Design the left upright of a handle frame on a hospital robot. Heights are from the top of the fixed stub's shoulder, where the upright stands.

The stub has a spigot 29.85 mm in diameter and 80 high, with M6 threads facing rearward at 20 and 60. The upright must come off for shipping. At the top it carries a horizontal steel handle tube, 33.7 mm in diameter, whose axis is at 705. A 14 mm cross rod joins the two uprights at 635 and enters this one from the right.

A porter pulls the handle with up to 250 N fore and aft, half of it on each upright. The frame should look slim and wipe clean. 50 a year.

The worst bending is just where the spigot ends: 125 N × 625 mm = 78 Nm. A 33.7 × 2 tube in S235 has the same diameter as the handle, so the frame looks of one piece. With its foot bored to 30 mm, the section modulus is 1,398 mm³ and the stress 56 MPa, far below yield.

Stock tube has a bore of 29.7, which would not pass the spigot. The foot is therefore opened to 30 mm for 82 mm, which gives a close sliding fit with 0.15 mm of play. Two 6.6 mm holes in the rear take the stub's screws, so the mast can be removed.

The upper end is coped to the handle's radius for a close weld. It stops 8 mm below the handle's axis, giving a cut length of 697 mm. The rod enters through a 14.25 mm hole in the right wall only, which leaves the outer side unbroken.

CAD program (FreeCAD, mm):

```python
"""Left mast tube."""

import FreeCAD as App
import Part
from FreeCAD import Vector

PX = Vector(1, 0, 0)
PY = Vector(0, 1, 0)
PZ = Vector(0, 0, 1)
CLEAR = {3: 3.4, 4: 4.5, 5: 5.5, 6: 6.6, 8: 9, 10: 11}  # clearance holes, ISO 273 medium
MAST_D = 33.7
MAST_WALL = 2
MAST_Z = 345
HANDLE_Z = 1050
COPE = 8  # the mast tube ends this far under the handle's axis
STUB_IN = 80
MAST_SCREW_UP = (20, 60)
MAST_BORE, MAST_BORE_L = 30, STUB_IN + 2  # the tube's foot is sized with a core drill
ROD_D = 14
ROD_DROP = 70

MAST_L = HANDLE_Z - MAST_Z - COPE


def ring(bore, outside, length):
    tube = Part.makeCylinder(outside / 2, length)
    if bore:
        tube = tube.cut(Part.makeCylinder(bore / 2, length))
    return tube


side = -1

tube = ring(MAST_D - 2 * MAST_WALL, MAST_D, MAST_L)
tube = tube.cut(Part.makeCylinder(MAST_BORE / 2, MAST_BORE_L, Vector(0, 0, 0), PZ))
tube = tube.cut(Part.makeCylinder(MAST_D / 2, 2 * MAST_D, Vector(-MAST_D, 0, MAST_L + COPE), PX))
for up in MAST_SCREW_UP:
    tube = tube.cut(Part.makeCylinder(CLEAR[6] / 2, MAST_D, Vector(0, 0, up), PY))
tube = tube.cut(
    Part.makeCylinder((ROD_D + 0.25) / 2, MAST_D, Vector(0, 0, MAST_L + COPE - ROD_DROP), Vector(-side, 0, 0))
)

result = tube
Part.show(result)
```
